In a wheel hub, two ball bearings on a 30 mm shaft stand with 21 mm between their inner rings, and a locknut has to clamp both rings through what lies between. Starting at the inner bearing's face, a circlip with lugs down to 43 mm diameter occupies the first 2 mm, and the housing's bore is 56 mm from 7 to 20.5 mm; the inner rings' shoulders measure 38.2 and 40.8 mm across. The shaft's 30 mm length starts with a 1 mm chamfer. The part goes in before the shaft, which is then pushed blindly through it, turns with the shaft afterwards, and is needed ten times a year.

Clamping asks for a plain steel sleeve with square ends; the blind assembly asks for something more. Left loose, a sleeve would drop to the bottom of the bore and the shaft would hit its edge. So I give it a collar of 54.5 mm diameter, 9 to 17 mm from the inner bearing, which rests in the 56 mm bore and holds the sleeve within 0.75 mm of centre. The bore's 0.5 mm chamfer and 0.1 mm of play alone would catch a shaft only 0.6 mm off centre; with the shaft's own 1 mm chamfer they catch 1.6 mm, which leads it in. Once the shaft is through, the collar runs free.

The sleeve is 38 mm outside, so it presses on the inner rings only and clears the circlip's lugs by more than 2 mm. Its bore is 30.2 mm, to slide over the shaft's seats.

I turn it from C45 bar and part it off, then face it to 21 mm and turn behind the collar. Its section of about 420 mm² passes the nut's clamping force with little squeeze.

The part in CadQuery (millimetres):

```python
"""Bearing spacer."""

import cadquery as cq

BEARING_D, BEARING_Z = 30, (7, 41)
LOCATING_W = 13
SPACER_D, SPACER_COLLAR, SPACER_COLLAR_Z = 38, 54.5, (9, 17)  # the passage centres this collar until the shaft is in
SPACER_L = BEARING_Z[1] - BEARING_Z[0] - LOCATING_W

collar = (
    cq.Workplane("XY", origin=(0, 0, SPACER_COLLAR_Z[0]))
    .circle(SPACER_COLLAR / 2)
    .extrude(SPACER_COLLAR_Z[1] - SPACER_COLLAR_Z[0])
)

spacer = (
    cq.Workplane("XY")
    .circle(SPACER_D / 2)
    .extrude(SPACER_L)
    .union(collar)
    .edges(cq.selectors.RadiusNthSelector(-1))
    .chamfer(0.5)
    .faces(">Z")
    .workplane(origin=(0, 0, SPACER_L))
    .hole(BEARING_D + 0.2)
    .edges(cq.selectors.RadiusNthSelector(0))
    .chamfer(0.5)
)

result = spacer
```
